Where the mains cord enters a garden blower vacuum, a pull or twist must stop at this part and never reach the wires' joints.

- Cord: rubber, 8.4 mm across, running straight here. Take its axis as the datum.
- The housing gives one side of the grip: a rib that stands 3.6 mm from the axis.
- Two posts, 7.5 mm either side of the axis, end level with it. They take 2.9 x 16 mm tapping screws, whose heads are 5.5 mm across.
- Along the cord, a rubber sleeve starts 4 mm behind the screws' line, and the sheath ends 4.8 mm ahead of it.
- The cord's insulation must not be cut, and the part must not become live.
- 150,000 are needed each year.

A small bridge over the cord is enough. I mould it in nylon, which insulates, and is tough enough to be pulled down hard by two screws.

Its feet stand on the posts, so the squeeze is set by the shape and not by the assembler's hand. The arch is 3.6 mm high. With the rib opposite at the same distance, the 8.4 mm cord is pressed to 7.2 mm. The arch is 8.8 mm wide with bevelled corners, which gives the rubber room to spread instead of being cut.

Above the arch 1.9 mm of nylon remains, and the bridge is 5.5 mm high in all, which leaves 10.5 mm of each screw in its post. The holes are 3.2 mm.

Along the cord it measures 6.6 mm, as much as fits between sleeve and sheath end with a little to spare. The arch is open to the feet, so a plain two-part mould forms it. The holding force needs a pull test.

The part in OpenSCAD (millimetres):

```openscad
// Cord clamp.

$fn = 96;

DRAFT = 0.75;
LEAN = tan(DRAFT);
CORD_D = 8.4;
CORD_SQUEEZE = 0.6;
CLAMP_SCREWS = 7.5;
CLAMP_H = 5.5;

eps = 0.01;

module clamp_arch() {
    height = CORD_D / 2 - CORD_SQUEEZE;
    bevel = 1;
    shoulder = 4.4 - (height - bevel) * LEAN;
    top = 4.4 - height * LEAN - bevel;
    rotate([90, 0, 90])
        linear_extrude(10, center = true)
            polygon([
                [-4.4, 0],
                [-4.4, -eps],
                [4.4, -eps],
                [4.4, 0],
                [shoulder, height - bevel],
                [top, height],
                [-top, height],
                [-shoulder, height - bevel],
            ]);
}

// Rounded block, drafted on all sides
module outline() {
    corner = 3;
    hull()
        for (x = [-1, 1], y = [-1, 1])
            translate([x * (3.3 - corner), y * (CLAMP_SCREWS + 3.3 - corner), 0])
                cylinder(h = CLAMP_H, r1 = corner, r2 = corner - CLAMP_H * LEAN);
}

module clamp() {
    difference() {
        outline();
        clamp_arch();
        for (y = [CLAMP_SCREWS, -CLAMP_SCREWS])
            translate([0, y, -eps])
                cylinder(h = CLAMP_H + 2 * eps, d = 2 * 1.6);
    }
}

clamp();
```
